We need the piece that holds a wheel motor's fixed axle up against a suspension arm. Take the axle's centre as datum. The axle is 16 mm in diameter with two flats 14 mm apart, facing up and down. The arm's flat underside rests on the upper flat, 7 mm above the centre. The arm is 30 mm wide and 20 mm thick, with four 6.6 mm holes at ±14 mm along it and ±8 mm across. M6 × 35 cap screws come down through them and are tightened to 9 N m.

The motor twists the axle with up to 10 N m, both ways, and it must never work loose. Stay within the arm's width, within 40 mm of the axle along the arm, and within 28 mm below the arm's underside, because the floor plate comes close when the wheel drops. Indoor use. 2,000 a year.

The clamp must squeeze the axle's flats, not merely surround them. It is a 50 × 30 × 26 mm block milled from 6061-T6, with a slot 16.1 mm wide across its top. The slot is 13.6 mm deep for a 14 mm axle, so 0.4 mm stays open under the arm and all the screw force goes through the flats.

At 9 N m each M6 screw pulls about 9 / (0.2 × 0.006) = 7,500 N, or 30 kN in all. Acting near the edges of the 7.7 mm wide flats, that resists over 100 N m against the motor's 10.

The same force bends the floor under the slot. At 12.4 mm thick it sees 15,000 × 12.1 / 769 = 236 MPa, below the alloy's 276 MPa yield. A 10 mm floor would see about 360 MPa and yield. The four M6 threads run right through, and the screws engage 14.6 mm of them.

The part in CadQuery (millimetres):

```python
"""Axle clamp. The origin is the middle of its underside, 19.4 mm below the axle's centre; x runs along the arm, y along the axle, z up to the arm."""

import cadquery as cq

AXLE_D = 16
AXLE_FLATS = 14
ARM_W = 30
CLAMP_L, CLAMP_H, CLAMP_SCREWS, CLAMP_GAP = 50, 26, (28, 16), 0.4  # its four screws are tightened to 9 N m

CLAMP_SLOT = (AXLE_D + 0.1, AXLE_FLATS - CLAMP_GAP)

clamp = (
    cq.Workplane("XY")
    .rect(CLAMP_L, ARM_W)
    .extrude(CLAMP_H)
    .edges("|Z")
    .fillet(3)
)
clamp = clamp.cut(
    cq.Workplane("XY", origin=(0, 0, CLAMP_H - CLAMP_SLOT[1]))
    .rect(CLAMP_SLOT[0], ARM_W)
    .extrude(CLAMP_SLOT[1])
)
clamp = clamp.cut(
    cq.Workplane("XY")
    .rarray(*CLAMP_SCREWS, 2, 2)
    .circle(3)
    .extrude(CLAMP_H)
)

result = clamp
```
